The left wheel's gear housing on a cleaning robot is also its suspension arm. From the axle, x forward, y up; z outboard from the housing's inboard face:

- Axle: bronze bush 8 x 11 x 5, pressed in. The tyre carries 10.8 N at z = -9.
- Motor, inboard, at (46, 6): 6.4 mm boss, two M3 holes 17 apart.
- Gear pins, 2 mm, at (34.3, -0.1), (24.1, 8.3), (19.6, -4.2).
- Pivot: 4 mm steel pin at (63, -9), between walls at z = -18.7 and 22.4. Swing 19 degrees.
- Spring: 8.5 N rearward at (58, 24.5), z = 7.5.
- Upper stop: rib at y = 21.
- Lower stop: upright edge 14.8 behind the pivot, 37 to 39 above it, in a slot from z = -0.8 to 3.8. The same face presses a switch 42 above the pivot.
- A lid closes it at z = 17.2.
- Room: x -34 to 68; y up to 28, except through the slot.
- Dusty; 100,000 a year.

One moulding has to hold gear centres and carry the wheel. I use ABS, which shrinks little and evenly. Here the wheel turns in bronze and the gears on steel pins, so the ABS is a radial bearing only at the slow pivot.

The outline is a band drawn tightly round gears, motor and pivot, with walls that taper from 1.8 mm at the floor to 1.5 mm at the lid. The bush presses into a land 2.9 mm long, with relief beyond it. Bosses with blind holes hold the gear pins and reach up into the gears' hubs.

The tyre's load is inboard and tries to tilt the arm. A sleeve therefore runs 18.3 mm inboard along the pivot pin and bears only at its far end, while the lid supports the other side.

A 3 mm thick horn carries the spring's screw boss and ends in a finger through the slot. The finger's rear face slopes by 19 degrees, so it stands upright when the wheel is down and lands flat on the stop. Its root is rounded.

The model, in CadQuery:

```python
"""Left gear case."""

from math import acos, atan2, cos, degrees, dist, radians, sin, tan
import cadquery as cq


def polar(r, angle, centre=(0, 0)):
    return centre[0] + r * cos(radians(angle)), centre[1] + r * sin(radians(angle))


def bearing(a, b):
    """The direction from a to b, in degrees."""
    return degrees(atan2(b[1] - a[1], b[0] - a[0]))


def knee(a, to_a, b, to_b):
    """The point at these distances from a and b, to the left of the line from a to b."""
    span = dist(a, b)
    return polar(to_a, bearing(a, b) + degrees(acos((to_a**2 + span**2 - to_b**2) / (2 * to_a * span))), a)


DRAFT = 0.6
COVE = 0.9  # the radius of inside corners between walls
PILOT = 2.1
FINE = 0.6
COARSE = 0.8
PINION = 12
CLUSTER = 32
AXLE_TEETH = 38
STAGE = FINE * (PINION + CLUSTER) / 2
LAST_STAGE = COARSE * (PINION + AXLE_TEETH) / 2
CASE_WALL = 1.8
LEVEL = 3.2
FIRST_LEVEL = 2.2
GEAR_PIN = 2
HUB_RECESS = 1.5
CASE_Y = 119
CASE_H, MOTOR_AT, PIVOT_AT, HORN_AT, DROP = 17.2, (46, 6), (63, -9), (58, 24.5), 19
GEAR_3 = polar(LAST_STAGE, -12)
GEAR_1 = polar(STAGE, 207.5, MOTOR_AT)
GEAR_2 = knee(GEAR_3, STAGE, GEAR_1, STAGE)
GEAR_PINS = [(GEAR_1, 0.9), (GEAR_2, 1.9), (GEAR_3, 1.9)]
CASE_SCREWS = [(-14.4, 14.4), (-14.4, -14.4), (38, -14.4), (36, 17), (56.3, -10.2)]
ARM_PIN = 4
COVER_Y = (98.5, 143.2)
SPRING_Y = 126.5
CASE_TOP = 21
HORN_SHOULDER = (4, 7)


def grow(height, draft=DRAFT):
    """What a drafted face gains over that height."""
    return abs(height) * tan(radians(draft))


def hull(circles, z=0):
    """A band drawn round circles (x, y, r), which are listed anticlockwise."""
    following = circles[1:] + circles[:1]
    ways = [bearing(a, b) - degrees(acos((a[2] - b[2]) / dist(a[:2], b[:2]))) for a, b in zip(circles, following)]
    band = cq.Workplane("XY", origin=(0, 0, z)).moveTo(*polar(circles[0][2], ways[-1], circles[0]))
    for a, b, before, way in zip(circles, following, ways[-1:] + ways, ways):
        middle = before + (way - before) % 360 / 2
        band = band.threePointArc(polar(a[2], middle, a), polar(a[2], way, a)).lineTo(*polar(b[2], way, b))
    return band.close()


def pin(at, d, z0, z1, draft=DRAFT):
    """A round that is d across at z1 and widens toward z0 by its draft."""
    return cq.Solid.makeCone(
        d / 2 + grow(z1 - z0, draft), d / 2, abs(z1 - z0), cq.Vector(*at, z0), cq.Vector(0, 0, z1 - z0)
    )


def turned(*points, at=(0, 0)):
    """A section of (radius, height) points, turned about Z."""
    return cq.Workplane("XZ").polyline(points).close().revolve(360, (0, 0, 0), (0, 1, 0)).translate((*at, 0))


def bore(at, d, mouth, end, lead=0.3):
    """A hole with a lead-in chamfer at its mouth."""
    way = 1 if end > mouth else -1
    return turned((0, mouth), (d / 2 + lead, mouth), (d / 2, mouth + way * lead), (d / 2, end), (0, end), at=at)


def screw_bosses(case, places, root, tip, depth, d):
    """Bosses with pilot holes."""
    r = PILOT / 2
    for at in places:
        case = case.union(pin(at, d, root, tip, 1))
    for at in places:
        case = case.cut(
            turned(
                (0, tip), (r + 0.3, tip), (r, tip - 0.3), (r - grow(depth, 0.9), tip - depth), (0, tip - depth), at=at
            )
        )
    return case


def case_outline(inset=0, z=0):
    circles = [
        (-14, -14, 4.6),
        (38, -14, 4.6),
        (*PIVOT_AT, 4.2),
        (*MOTOR_AT, 14.6),
        (35, CASE_TOP - 4.6, 4.6),
        (16, CASE_TOP - 4.6, 4.6),
        (-14, 14, 4.6),
    ]
    return hull([(x, y, r - inset) for x, y, r in circles], z)


def pivot_web():
    """It ties the last screw's boss to the wall and the pivot."""
    (x, y), r = CASE_SCREWS[-1], 3.1
    corners = [(x, y - 7, r), (PIVOT_AT[0], y - 7, r), (PIVOT_AT[0], y, r), (x, y, r)]
    web = hull(corners, 1).extrude(CASE_H - 1, taper=DRAFT)
    return web.intersect(case_outline(0.6, 1).extrude(CASE_H - 1, taper=DRAFT))


def gear_case_shell():
    room = (
        case_outline(CASE_WALL - 0.15)
        .extrude(CASE_H - CASE_WALL, taper=DRAFT)
        .faces(">Z")
        .edges()
        .fillet(COVE)
        .mirror("XY")
        .translate((0, 0, CASE_H))
    )
    case = case_outline().extrude(CASE_H, taper=DRAFT).cut(room).union(pivot_web())
    case = screw_bosses(case, CASE_SCREWS, 1, CASE_H, 7.3, 5.4)
    for at in CASE_SCREWS:
        case = case.cut(pin(at, 2.6, 0, CASE_H - 9, 1))
    return case


def gear_seats(case):
    """Bosses that reach up into the gears' hubs, with blind holes for their pins."""
    gears = [(at, level + HUB_RECESS - 0.12, end) for (at, end), level in zip(GEAR_PINS, GEAR_LEVELS)]
    for at, top, _ in gears:
        case = case.union(pin(at, 4.8, 1, top))
    for at, top, end in gears:
        case = case.cut(bore(at, GEAR_PIN + 0.02, top, end, 0.2))
    return case


PIVOT_BOSS, PIVOT_BORE = ARM_PIN + 3.4, ARM_PIN + 0.2
GEAR_LEVELS = [FIRST_LEVEL + k * LEVEL for k in range(3)]
SLEEVE = COVER_Y[0] + CASE_WALL + 0.4 - CASE_Y
FINGER_T, FINGER_W, FINGER_TOP, HORN_H = 3, 4, 36.5, SPRING_Y - CASE_Y - HORN_SHOULDER[1] / 2


def make_horn():
    px = PIVOT_AT[0]
    # The finger's rear face slopes by the arm's drop, so that it lands flat on its stop
    root = (px - grow(FINGER_TOP - 27.6, DROP), 27.6)
    tip_front, tip_rear, heel = (px + FINGER_W, FINGER_TOP), (px, FINGER_TOP), (53.5, 27.6)
    horn = (
        cq.Workplane("XY")
        .polyline([(48, 14), (56, -2), (px + FINGER_W, PIVOT_AT[1]), tip_front, tip_rear, root, heel])
        .close()
        .extrude(FINGER_T)
    )
    for corner, r in ((tip_front, 1), (tip_rear, 0.5), (root, 2), (heel, 2)):
        horn = horn.edges(cq.selectors.NearestToPointSelector((*corner, FINGER_T / 2))).fillet(r)
    return horn.cut(case_outline(1).extrude(FINGER_T))


def make_right_gear_case():
    """It is the wheel's swinging arm too. Z points outboard."""
    case = gear_case_shell().union(make_horn())
    case = case.union(pin(HORN_AT, 5.4, 0, HORN_H - 10.2))
    case = screw_bosses(case, [HORN_AT], 1, HORN_H, 8.8, 5.4)

    axle_boss = (
        turned((0, 1), (9, 1), (9, CASE_WALL), (7.3, CASE_WALL), (7.2, 5), (0, 5))
        .edges(cq.selectors.RadiusNthSelector(1))
        .fillet(COVE)
    )
    case = (
        case.union(pin(PIVOT_AT, PIVOT_BOSS, 0, SLEEVE))
        .union(pin(PIVOT_AT, PIVOT_BOSS, 1, CASE_H))
        .union(axle_boss)
    )
    case = gear_seats(case)

    # The arm bears on its pin at the inboard end and in the lid; the bush is pressed into a short land
    case = case.cut(bore(PIVOT_AT, PIVOT_BORE, SLEEVE, SLEEVE + 3))
    case = case.cut(pin(PIVOT_AT, PIVOT_BORE + 0.1, CASE_H, SLEEVE + 3))
    case = case.cut(turned((0, 0), (5.46, 0), (5.46, 2.9), (5.7, 5), (0, 5)))

    # face of a 370 motor
    motor_screws = [polar(17 / 2, bearing(MOTOR_AT, GEAR_1) + turn, MOTOR_AT) for turn in (90, -90)]
    case = case.cut(cq.Workplane("XY").pushPoints([MOTOR_AT]).circle(6.6 / 2).extrude(CASE_WALL))
    return case.cut(cq.Workplane("XY").pushPoints(motor_screws).circle(3.3 / 2).extrude(CASE_WALL))


def make_left_gear_case():
    """The right case mirrored, so Y points down here, against the brief's y. Z still points outboard."""
    return make_right_gear_case().mirror("XZ")


result = make_left_gear_case()
```
